Two posts hold up the sensor beam of a track trolley; this is one of them. It stands on a 45 mm wide frame member, whose top is the datum. A gusset holds its inner side with M8 screws at 32.5 and 92.5 mm. On the front, a deck panel is screwed on with M6 at 60 and 220 mm, and the 45 mm square sensor beam lies against it with its axis at 532.5 mm. Brackets for that beam take M8 screws at 487.5 mm on the front and 532.5 mm on the outer side. An electronics tray needs M5 at 502.5 and 542.5 mm on the back.

People push the trolley by the sensor beam, with up to 100 N shared by both posts. Six posts a year, used outdoors.

All four sides need threads, in several sizes and at many heights. Drilling and tapping them would fix every height for good. A 45 mm aluminium profile with a slot in each side takes sliding nuts instead, so the post is a plain sawn length without a single hole, anodised against weather.

I make it 555 mm long: 532.5 mm to the sensor beam's axis and another 22.5 to end flush with its top, which gives the beam the post's full face to lie on.

Half of the 100 N push, at 532.5 mm, makes 27 N m at the foot. With about 14 cm⁴ the post sees 4 MPa and bends 50 × 532.5³ / (3 × 69,000 × 144,000) = 0.25 mm. The nuts slide in from the open top, the lowest first, since a fitted screw blocks its slot.

The model, in FreeCAD:

```python
"""Mast post. Z runs up the post from the middle of its length; its foot, on the frame member's top, lies at Z = -277.5."""

import FreeCAD as App
import Part
from FreeCAD import Vector

PROFILE = 45
HALF = PROFILE / 2
PROFILE_CORNER = 3
SLOT = 10
LIP = 4.5
SLOT_ROOM = 20  # width under the lips
SLOT_DEPTH = 13.5
SLOT_BEVEL = 3
CELL = 8.5  # hollow in each corner
CELL_WALL = 2
CORE = 10.2  # tapping size of M12
POST_L = 555


def rounded_bar(size, radius, x, y, length):
    box = Part.makeBox(size, size, length, Vector(x - size / 2, y - size / 2, -length / 2))
    return box.makeFillet(radius, [e for e in box.Edges if e.BoundBox.ZLength > length / 2])


def profile_bar(length):
    floor, under = HALF - SLOT_DEPTH, HALF - LIP
    side = [(HALF, SLOT / 2), (under, SLOT / 2), (under, SLOT_ROOM / 2), (floor + SLOT_BEVEL, SLOT_ROOM / 2), (floor, SLOT_ROOM / 2 - SLOT_BEVEL)]
    outline = side + [(x, -y) for x, y in side[::-1]]
    points = [Vector(x, y, -length / 2) for x, y in outline]
    slot = Part.Face(Part.makePolygon(points + [points[0]])).extrude(Vector(0, 0, length))
    cuts = [slot.rotated(Vector(0, 0, 0), Vector(0, 0, 1), angle) for angle in (0, 90, 180, 270)]
    at = (PROFILE - 2 * CELL_WALL - CELL) / 2
    cuts += [rounded_bar(CELL, 1, x, y, length) for x in (-at, at) for y in (-at, at)]
    cuts.append(Part.makeCylinder(CORE / 2, length, Vector(0, 0, -length / 2)))
    return rounded_bar(PROFILE, PROFILE_CORNER, 0, 0, length).cut(cuts)


length = POST_L

result = profile_bar(length)
Part.show(result)
```
